The soft membrane of a tiny jumping robot is gripped at its edge between two flat rings, and this is the one underneath. From the rim's centre, the membrane reaches out to 5.9 mm radius and must be free inside 5.0 mm; the finished rim is 12 mm across.

At 0 and 180 degrees the membrane's edge has a bite 0.94 mm wide that reaches in to 5.55 mm radius. A conductive contact, 1.0 mm wide and reaching from 5.4 to 6.0 mm radius, is put in from below to cover each bite after the ring is in place. The contacts carry 2.7 kV between them. The ring is thrown upward with the membrane at every jump, so it should weigh under 15 mg, and viewers should see through it. The laboratory makes 20 robots a year in a dry room.

Clear polyester film insulates, can be seen through and is light. At 0.25 mm thick with 0.025 mm of adhesive already on it, the ring weighs about 12 mg; aluminium would weigh nearly twice as much and bridge the two contacts. It is laser-cut with its liner up, and bonds by its own adhesive, so no wet glue can creep onto the free membrane.

The 10 mm bore is smooth and leaves a bonded band 0.9 mm wide. Two notches, 1.2 mm wide and 0.7 mm deep from the outside, open onto the bites. They leave 0.1 mm round each contact at its sides and inner end, and 0.3 mm of ring behind it, so the bore stays unbroken. The notches' inner corners have a 0.2 mm radius. The outside edge carries 150 shallow scallops.

The part in CadQuery (millimetres):

```python
"""Lower ring."""

import math

import cadquery as cq

RIM_D = 12
BORE_D = 10
ADHESIVE_T = 0.025  # stock acrylic transfer film
RING_T = 0.25 + ADHESIVE_T  # cut with its adhesive on
SERRATIONS, SERRATION_D, SERRATION_DEPTH = 150, 0.6, 0.04  # round the outside of each ring
TAIL_W = 1  # width of each contact, which is a piece of tape
CONTACTS = 2
TAPE_PLAY = 0.1  # each side, in its notch
NOTCH_W = TAIL_W + 2 * TAPE_PLAY
NOTCH_DEPTH = 0.7
NOTCH_CORNER = 0.2
notched = True


def polar(r, angle):
    return r * math.cos(angle), r * math.sin(angle)


# The serrations overlap, so the rim is a row of hollow arcs that meet in sharp tips
half_pitch = math.pi / SERRATIONS
valley_r = RIM_D / 2 - SERRATION_DEPTH
centre_r = valley_r + SERRATION_D / 2
tip_r = centre_r * math.cos(half_pitch) - math.sqrt(
    (SERRATION_D / 2) ** 2 - (centre_r * math.sin(half_pitch)) ** 2
)

outline = cq.Workplane("XY").moveTo(*polar(tip_r, -half_pitch))
for i in range(SERRATIONS):
    outline = outline.threePointArc(
        polar(valley_r, 2 * i * half_pitch),
        polar(tip_r, (2 * i + 1) * half_pitch),
    )
layer = outline.close().moveTo(0, 0).circle(BORE_D / 2).extrude(RING_T)

if notched:
    notches = (
        cq.Workplane("XY")
        .polarArray(RIM_D / 2, 0, 360, CONTACTS)
        .rect(2 * NOTCH_DEPTH, NOTCH_W)
        .extrude(RING_T)
        .edges("|Z")
        .fillet(NOTCH_CORNER)
    )
    layer = layer.cut(notches)

result = layer
```
